Background: an 18 kg cabinet is lifted by a pocket handle in each of its two side covers. The covers are 1.2 mm steel sheet, and the handle's opening weakens them just where the load comes in. A stiffener is needed behind each cover.

Requirements, from the centre of the handle's opening on the cover's inner face (y along the cover, z up):
- The opening is 98 wide and 34 high, and the pocket passes through it, 17 mm deep.
- The handle has four M4 screws at y = ±58, z = ±10, driven from outside with no access behind.
- The lift is 100 N upward on the pocket's roof.
- Vent slots begin below z = -38 and must stay open.
- A frame rail lies against the cover above z = 18.8; frame flanges lie against it beyond y = ±214.
- 1,000 pieces a year.

The free band between vents and opening is 21 mm high, so the stiffener is an angle lying in it: one 16 mm leg flat on the cover, the other turned 16 mm inward. The inward leg resists bulging of the sheet. At 400 mm it runs nearly the full width and clears the frame's flanges by 14 mm at each end.

Two cheeks rise from the flat leg beside the opening, 2 mm outside its edge, and end 1.8 mm below the frame rail. They carry M4 clinch nuts in 5.4 mm holes, so the handle's screws clamp handle, cover and rib together. The cheeks' outer edges slope at 45°, which widens them from 30 mm at the top to 65 mm at the foot.

Cheeks and flat leg share one plane, so a single fold makes the piece. It is 1.21 mm DC01, like the cover it is spot welded to, and is powder coated with it.

The part in CadQuery (millimetres):

```python
"""Cover rib, drawn in its place in the cabinet, with x pointing out through the cover.

The centre of the handle's opening on the cover's inner face lies at x = FRAME_X, y = 0, z = HANDLE_Z.
"""

import cadquery as cq

SIDES = (1, -1)
CLINCH_HOLE = {3: 4.2, 4: 5.4}
WIDTH = 210
SHEET = 1.21
BEND_R = 2
FRAME_X = WIDTH / 2 - SHEET
HANDLE_Z = 352
HANDLE_CUT = (98, 34)
HANDLE_SCREW_PITCH = (116, 20)
COVER_RIB_L, COVER_RIB_LEG, COVER_RIB_Z, COVER_RIB_TOP, RIB_CHEEK_W = 400, 16, 318, 369, 30


inner, foot = HANDLE_CUT[0] / 2 + 2, COVER_RIB_Z + COVER_RIB_LEG
outer = inner + RIB_CHEEK_W

rib = (
    cq.Workplane("XZ")
    .polyline([
        (FRAME_X - COVER_RIB_LEG, COVER_RIB_Z),
        (FRAME_X, COVER_RIB_Z),
        (FRAME_X, foot),
        (FRAME_X - SHEET, foot),
        (FRAME_X - SHEET, COVER_RIB_Z + SHEET),
        (FRAME_X - COVER_RIB_LEG, COVER_RIB_Z + SHEET),
    ])
    .close()
    .extrude(COVER_RIB_L / 2, both=True)
    .edges(cq.selectors.NearestToPointSelector((FRAME_X - SHEET, 0, COVER_RIB_Z + SHEET)))
    .fillet(BEND_R)
    .edges(cq.selectors.NearestToPointSelector((FRAME_X, 0, COVER_RIB_Z)))
    .fillet(BEND_R + SHEET)
)

for s in SIDES:
    cheek = (
        cq.Workplane("YZ", origin=(FRAME_X, 0, 0))
        .polyline([
            (s * inner, foot),
            (s * (outer + COVER_RIB_TOP - foot), foot),
            (s * outer, COVER_RIB_TOP),
            (s * inner, COVER_RIB_TOP),
        ])
        .close()
        .extrude(-SHEET)
    )
    rib = rib.union(cheek)

holes = (
    cq.Workplane("YZ", origin=(FRAME_X, 0, HANDLE_Z))
    .rarray(*HANDLE_SCREW_PITCH, 2, 2)
    .circle(CLINCH_HOLE[4] / 2)
    .extrude(-SHEET)
)

result = rib.cut(holes)
```
